This piece guides a tile cutter's tilting head along one of two 15 mm chromed rails, and also forms half of the head's pivot; an identical piece faces it on the other rail. From the centre of the head, the rail's axis is 25 mm to the side, and the pivot's axis crosses it at right angles. The head is a casting 25.8 mm wide, with an 18 mm bore right through on the pivot's axis. A loose steel pin, 10 mm in diameter and 30 mm long, is to lie centred on the same axis and stiffen the joint. The pair lifts the rails with up to 1,050 N, half on each. It runs without oil in tile dust, and the rails must stay 50 mm apart. Output is 60,000 pieces a year.

Acetal slides dry on chromed steel and moulds accurately, so the sleeve, the pivot and the side bearing can be one piece without bushes. The rail's bore is 15.2 mm, for free running with little shake, and about 50 mm long, so that the slide does not cock. Both mouths have lead-ins.

A 17.9 mm trunnion reaches into the head's bore and butts on its partner at the centre, which sets the rails' spacing. Its end is stepped by half, so the two halves key together and cannot turn on each other. A blind 10.1 mm hole takes half the steel pin, which carries the bending across the joint.

The round inner face stands 13 mm from the centre, 0.1 mm clear of the head. Behind it the body is cored to walls of 1.5 to 2 mm, and four ribs tie the hub to the shell.

The part in FreeCAD (millimetres):

```python
"""Slide."""

import FreeCAD as App
import Part
from FreeCAD import Vector
from math import cos, radians, sin, sqrt, tan

PLAY = 0.2  # running clearance of moulded pieces
DRAFT = 3
RAIL_D = 15
RAIL_Y = 25
LEAD_IN = 1
HUB_R = 25.5
SLIDE_IN = 13
SLIDE_OUT = 36.5
SLIDE_FLAT = 16.5
RING_D = 26
SLIDE_CROWN, SLIDE_STEP, SLIDE_BROW, SLIDE_CHIN = 19.5, (22, 18), 29, 31
TRUNNION_D, TRUNNION_PLAY, JOURNAL_L, DOG_L, PIVOT_D, PIVOT_L = 18, 0.1, 5, 3, 10, 30
JOURNAL_R, PIVOT_HOLE, PIVOT_SEAT = (TRUNNION_D - TRUNNION_PLAY) / 2, PIVOT_D + 0.1, PIVOT_L / 2 + PLAY
SLIDE_WALL, SLEEVE_WALL, SLIDE_RIB, SLIDE_RIB_ANGLES = 2, 1.6, 1.8, (55, 125)  # each rib runs right across

X, Y, Z = Vector(1, 0, 0), Vector(0, 1, 0), Vector(0, 0, 1)


def flare(height, angle):
    return height * tan(radians(angle))


def both_sides(points):
    return [*points, *[(x, -y) for x, y in reversed(points)]]


def polygon_face(points):
    return Part.Face(Part.makePolygon([*points, points[0]]))


def extrude_across(face, half):
    """A face in the YZ plane, extruded by half to each side."""
    return face.translated(X * -half).extrude(X * (2 * half))


def slide_section(wall=0):
    """The slide seen along its rail; with wall, the same so much smaller."""
    chin, brow = (SLIDE_CHIN, 0.4 - SLIDE_FLAT), (SLIDE_BROW, SLIDE_FLAT)
    corners = [
        Vector(0, y, z)
        for y, z in (
            chin, (0, -0.3 - SLIDE_FLAT), (0, HUB_R + 1),
            (SLIDE_CROWN, HUB_R + 0.5), SLIDE_STEP, brow,
        )
    ]
    edges = [Part.LineSegment(a, b).toShape() for a, b in zip(corners, corners[1:])]
    edges.append(Part.Arc(corners[-1], Vector(0, SLIDE_OUT, -0.5), corners[0]).toShape())
    block = Part.Face(Part.Wire(edges)).extrude(X * HUB_R)
    rounded = [
        e for e in block.Edges
        if e.BoundBox.XLength > HUB_R / 2 and e.CenterOfMass.y > SLIDE_CROWN + 1
    ]
    block = block.makeFillet(3.5, rounded)
    end = min(block.Faces, key=lambda f: f.CenterOfMass.x)
    section = Part.Face(end.OuterWire)
    if wall:
        section = section.makeOffset2D(-wall)
    return section


def cell_outline(half_angle, height):
    """A cell between two ribs, astride the X axis, at that height above its mouth."""
    fillet, inset = 0.8, flare(height, 1)
    corner, away = fillet - inset, SLIDE_RIB / 2 + fillet
    a = radians(half_angle)
    along, across = Vector(cos(a), 0, sin(a)), Vector(sin(a), 0, -cos(a))
    upper = []
    for radius, side in ((HUB_R - SLIDE_WALL, 1), (JOURNAL_R, -1)):
        reach = radius - side * fillet
        centre = along * sqrt(reach**2 - away**2) + across * away
        radial = centre * (side / reach)
        bisector = radial - across
        bisector.normalize()
        upper.append([centre + radial * corner, centre + bisector * corner, centre - across * corner])
    (o1, o2, o3), (i1, i2, i3) = upper
    (p1, p2, p3), (q1, q2, q3) = [[Vector(p.x, 0, -p.z) for p in points] for points in upper]
    outline = Part.Wire([
        Part.Arc(p1, X * (HUB_R - SLIDE_WALL - inset), o1).toShape(),
        Part.Arc(o1, o2, o3).toShape(),
        Part.LineSegment(o3, i3).toShape(),
        Part.Arc(i3, i2, i1).toShape(),
        Part.Arc(i1, X * (JOURNAL_R + inset), q1).toShape(),
        Part.Arc(q1, q2, q3).toShape(),
        Part.LineSegment(q3, p3).toShape(),
        Part.Arc(p3, p2, p1).toShape(),
    ])
    return outline.translated(Y * (SLIDE_IN + height))


def slide_hollow():
    """Coring between the ribs that tie the hub to the shell, open toward the head."""
    sleeve = RAIL_D / 2 + SLEEVE_WALL
    ribs = [angle + turn for turn in (0, 180) for angle in SLIDE_RIB_ANGLES]
    ribs.append(ribs[0] + 360)
    cells = []
    for start, end in zip(ribs, ribs[1:]):
        outlines = [cell_outline((end - start) / 2, height) for height in (0, SLIDE_OUT - SLIDE_IN)]
        cell = Part.makeLoft(outlines, True, True)
        cells.append(cell.rotated(Vector(0, 0, 0), Y, -(start + end) / 2))
    room = Part.makeCompound(cells)
    shell = extrude_across(slide_section(SLIDE_WALL), HUB_R)
    rail_sleeve = Part.makeCylinder(sleeve, 2 * HUB_R, Vector(-HUB_R, RAIL_Y, 0), X)
    web = extrude_across(
        polygon_face([
            Vector(0, y, z)
            for y, z in both_sides([(RAIL_Y - 1, sleeve - 0.1), (SLIDE_OUT, sleeve + 0.1)])
        ]),
        HUB_R,
    )
    return room.common(shell.cut(rail_sleeve.fuse(web)))


def slide_bore():
    """The rail's bore, with a lead-in at each mouth."""
    r, mouth = (RAIL_D + PLAY) / 2, HUB_R - 3 * LEAD_IN
    profile = polygon_face([
        Vector(x, RAIL_Y + y, 0)
        for x, y in (
            (HUB_R + 1, 0), (HUB_R + 1, r + LEAD_IN), (mouth, r),
            (-mouth, r), (-HUB_R - 1, r + LEAD_IN), (-HUB_R - 1, 0),
        )
    ])
    return profile.revolve(Vector(0, RAIL_Y, 0), X, 360)


def pivot_seat():
    """The pin's seat, whose floor follows the rail's sleeve."""
    floor = Part.makeCylinder(RAIL_Y - PIVOT_SEAT, 2 * HUB_R, Vector(-HUB_R, RAIL_Y, 0), X)
    return Part.makeCylinder(PIVOT_HOLE / 2, 2 * RAIL_Y, Vector(0, -RAIL_Y, 0), Y).cut(floor)


def make_slide():
    narrow = 0.6 - flare(8, 2)
    ring = (
        polygon_face([
            Vector(RING_D / 2 - narrow, SLIDE_OUT - 7, 0), Vector(RING_D / 2 + narrow, SLIDE_OUT - 7, 0),
            Vector(RING_D / 2 + 0.6, SLIDE_OUT + 1, 0), Vector(RING_D / 2 - 0.6, SLIDE_OUT + 1, 0),
        ])
        .revolve(Vector(0, 0, 0), Y, 360)
        .cut(extrude_across(slide_section(0.4), HUB_R))
    )
    journal = Part.makeCylinder(JOURNAL_R, JOURNAL_L, Vector(0, SLIDE_IN - JOURNAL_L, 0), Y)
    length = SLIDE_IN - JOURNAL_L + DOG_L / 2
    trunnion = Part.makeCone(
        JOURNAL_R, JOURNAL_R - flare(length, 1), length, Vector(0, SLIDE_IN - JOURNAL_L, 0), Y * -1
    )
    lean = flare(DOG_L / 2, DRAFT)
    dog = polygon_face([
        Vector(TRUNNION_PLAY / 2 + x, y, -HUB_R)
        for x, y in ((-HUB_R, -DOG_L / 2), (lean, -DOG_L / 2), (-lean, DOG_L / 2), (-HUB_R, DOG_L / 2))
    ]).extrude(Z * (2 * HUB_R))
    return (
        Part.makeCone(HUB_R, HUB_R - flare(HUB_R, 1), HUB_R, Vector(0, SLIDE_IN, 0), Y)
        .common(extrude_across(slide_section(), HUB_R + 1))
        .cut(ring)
        .cut(slide_hollow())
        .fuse(journal)
        .fuse(trunnion)
        .cut(dog)
        .cut(pivot_seat())
        .cut(slide_bore())
        .removeSplitter()
    )


result = make_slide()
Part.show(result)
```
